A sputter gun's stem slides and turns in its feedthrough or in a lab's own 19.05 mm quick coupling, with vacuum at 1e-7 mbar outside its front part and air inside. From the floor of the bellows ring's socket, which is 19.1 mm in bore, 12 mm deep and ends in a 1.45 mm lip for a vacuum weld, an 18.77 × 1.78 mm O-ring runs on the stem between 65 and 114 mm; the power box's end cap, 19.1 mm in bore, sits at 139 to 153 mm with two M4 cone-point set screws at 149 mm, 90° apart; and inside run hoses on 15.6 mm round guides and a lead liner that must stand out of the rear end, where it stops at 159 mm. A hand's 100 N on the head acts up to 194 mm ahead of the feedthrough, and 200 stems are needed a year.

The outside is fixed at 19.05 mm by the coupling and the inside by the 15.6 mm guides, so the choice is how to share what lies between. A 16 mm bore gives the guides 0.2 mm all round and leaves a 1.5 mm wall. That nearly matches the ring's 1.45 mm lip, so both walls heat alike in the weld. In bending the tube sees 100 × 194 / 341 mm³ = 57 MPa.

It is turned from 304L, whose low carbon suits the weld, and then ground over its full length for the sliding O-ring.

At 155 mm long it ends 2 mm behind the box's cap and 4 mm short of the liner's end. The last 1.5 mm tapers to 18.05 mm, so the 18.77 mm O-ring slips on without being cut. The bore's edges are broken by 0.3 mm.

Two 3 mm countersinks at 149 mm seat the set screws' points. Their 1.5 mm holes go through the wall, which does no harm there, as both sides are in air.

The part in OpenSCAD (millimetres):

```openscad
// Shaft.

$fn = 96;

LEAD_IN = 1.5;
BELLOWS_L = 35;
BELLOWS_X = -20;
RING_T = 2;
NECK_L = 19;
LIP_L = 2;
RING_SOCKET = 12;
SHAFT_D = 19.05;
SHAFT_BORE = 16;
DIMPLE_D = 3;
DIMPLE_HOLE = 1.5;
BOX_X = 165;
FRONT_CAP_T = 6;
BOX_SCREW_IN = 4;
BOX_GRIP = 16;
SET_SCREW_ANGLES = [-35, 55];
BELLOWS_END = BELLOWS_X + BELLOWS_L;
SHAFT_X = BELLOWS_END + RING_T + NECK_L + LIP_L - RING_SOCKET;
SHAFT_L = BOX_X + BOX_GRIP - SHAFT_X;
SET_SCREW_Z = FRONT_CAP_T + BOX_SCREW_IN;
DIMPLE_Z = SHAFT_L - BOX_GRIP + SET_SCREW_Z;
BEVEL = 0.3;
eps = 0.01;

// A place whose z points away from the axis, and whose x points to the front.
module radial(angle, z, r = 0) {
    rotate([0, 0, angle]) translate([r, 0, z]) rotate([0, 90, 0]) children();
}

module tube() {
    ro = SHAFT_D / 2;
    ri = SHAFT_BORE / 2;
    rotate_extrude()
        polygon([
            [ri + BEVEL, 0],
            [ro - BEVEL, 0],
            [ro, BEVEL],
            [ro, SHAFT_L - LEAD_IN],
            [ro - 0.5, SHAFT_L],
            [ri + BEVEL, SHAFT_L],
            [ri, SHAFT_L - BEVEL],
            [ri, BEVEL]
        ]);
}

module dimple() {
    depth = (DIMPLE_D - DIMPLE_HOLE) / 2;
    translate([0, 0, -SHAFT_D / 4])
        cylinder(d = DIMPLE_HOLE, h = SHAFT_D / 4);
    translate([0, 0, -depth])
        cylinder(d1 = DIMPLE_HOLE, d2 = DIMPLE_D + 2 * eps, h = depth + eps);
}

difference() {
    tube();
    for (a = SET_SCREW_ANGLES)  // seats for the set screws' points
        radial(a, DIMPLE_Z, SHAFT_D / 2) dimple();
}
```
